- Right-handed propeller that drives a small underwater drone ahead; its partner on the other side turns the opposite way.
- It fits over a motor 27 mm across. Heights run forward along the axis from the motor's base. The motor's end face is at 32, with two M3 threads 16 mm apart and four 3 mm water holes at radius 7, midway between the screws' line and the line across it.
- A shaft head, 6 mm across and 2 mm high, stands on that face and can centre the part.
- Duct: 70.4 mm bore at height 25. On one strut a cable trough rises to 15 at the duct's wall.
- Duty: 0.2 N m at about 4,200 rpm with the vehicle at 2 m/s; up to 30 N at rest. Runs both ways.
- Fresh and salt water, with sand and weed.
- Must come off with a hand key. 3,000 a year, plus spares.

With a 27 mm motor inside a 70 mm duct, the blades have only the ring between hub and wall to work in. I take them out to 68.7 mm, which leaves about 0.8 mm at the tips.

There are three blades, at most about 18 mm in chord, with a pitch of some 62 mm at the tip. The narrow chord keeps the torque within 0.2 N m. At rest each blade carries 10 N about 8 mm outside the hub. On a root section about 15.5 mm long and 1.8 mm thick on average, that is roughly 10 MPa, easy for moulded PA6-GF30. Both edges are alike, since it also runs astern.

The hub is a cup with a 3 mm roof. A 6.2 mm hole centres it on the shaft's head, two screws hold it, and four holes continue the motor's water passages. Under each blade the hub is drafted the other way, so the mould opens straight along the axis.

The model, in CadQuery:

```python
"""Stern propeller right."""

import math
import cadquery as cq

SIDES = (1, -1)  # the two screws
DRAFT = math.tan(math.radians(1))
HUB_R = 15.5
STERN = dict(bore=35, pitch=66, chord=0.65)
RING_D = 27
FLOOD_D, FLOOD_HOLES = 3, (7, 4, 45)  # holes through rotor cap and propeller let the air out and water through the motor: radius, count, first angle
CAP_TOP = 32
SHAFT_HEAD_D = 6
PROP_FOOT, PROP_ROOF, PROP_SCREW_R, BLADE_Z, BLADES, TIP_GAP = 15, 3, 8, 25, 3, 0.9
BLADE = [(0, 8.5, 3), (1 / 3, 12, 2.4), (2 / 3, 13, 1.9), (1, 9, 1.4)]  # share of the span, half chord, thickness
BLADE_ROOT, BLADE_EDGE = 11.5, 0.9


def across(x, y=0, z=0):
    """The plane that faces +X, outward along the blade, at a point: its x is Y, its y is Z, which runs forward along the axis."""
    return cq.Workplane("YZ", origin=(x, y, z))


def pin(d, start, end, draft):
    """A round post along Z, d across at start, that grows by draft toward end."""
    height = abs(end - start)
    direction = cq.Vector(0, 0, 1 if end > start else -1)
    return cq.Workplane(obj=cq.Solid.makeCone(d / 2, d / 2 + height * draft, height, cq.Vector(0, 0, start), direction))


def blade_rows(size, hand):
    """For each section across the blade: radius, half chord, rise per millimetre of chord, thickness."""
    radii = [BLADE_ROOT + share * (size["bore"] + 0.5 - BLADE_ROOT) for share, _, _ in BLADE]
    return [(r, chord * size["chord"], hand * size["pitch"] / (2 * math.pi * (r + 2)), t) for r, (_, chord, t) in zip(radii, BLADE)]


def under_blade(size, hand):
    """The room between a blade's chord and the hub's foot."""
    sections = []
    for radius, chord, rise, _ in blade_rows(size, hand):
        reach = chord + 0.8
        points = [(-reach - 1, PROP_FOOT - 5), (reach + 1, PROP_FOOT - 5), (reach, BLADE_Z + reach * rise), (-reach, BLADE_Z - reach * rise)]
        sections.append(across(radius).polyline(points).close().val())
    return cq.Workplane(obj=cq.Solid.makeLoft(sections))


size = STERN
hand = 1

top, low = CAP_TOP + PROP_ROOF, PROP_FOOT

sections = []
for radius, chord, rise, thick in blade_rows(size, hand):
    stations = [(-chord, BLADE_EDGE), (0, thick), (chord, BLADE_EDGE)]
    upper = [(u, u * rise + t / 2) for u, t in stations]
    lower = [(u, u * rise - t / 2) for u, t in reversed(stations)]
    sections.append(
        across(radius, 0, BLADE_Z)
        .spline(upper)
        .lineTo(*lower[0])
        .spline(lower[1:], includeCurrent=True)
        .close()
        .val()
    )
blade = cq.Workplane(obj=cq.Solid.makeLoft(sections)).intersect(
    cq.Workplane("XY").circle(size["bore"] - TIP_GAP + 0.25).extrude(50, both=True)
)
root = pin(2 * HUB_R + 0.9, low, top, DRAFT).intersect(under_blade(size, hand))  # drafted the other way

screw = (
    cq.Workplane("XZ")
    .polyline([(0, low), (HUB_R + 0.35, low), (HUB_R, top - 1), (HUB_R - 1, top), (0, top)])
    .close()
    .revolve(360, (0, 0), (0, 1))
)
for i in range(BLADES):
    angle = 90 + i * 360 / BLADES
    screw = screw.union(blade.rotate((0, 0, 0), (0, 0, 1), angle))
    screw = screw.union(root.rotate((0, 0, 0), (0, 0, 1), angle))

flood_r, flood_count, flood_start = FLOOD_HOLES
result = (
    screw.cut(pin(RING_D + 0.2, CAP_TOP, low - 1, DRAFT))
    .faces(">Z")
    .workplane(origin=(0, 0, top))
    .hole(SHAFT_HEAD_D + 0.2)
    .pushPoints([(s * PROP_SCREW_R, 0) for s in SIDES])
    .hole(3.4)
    .polarArray(flood_r, flood_start, 360, flood_count)
    .hole(FLOOD_D)
)
```
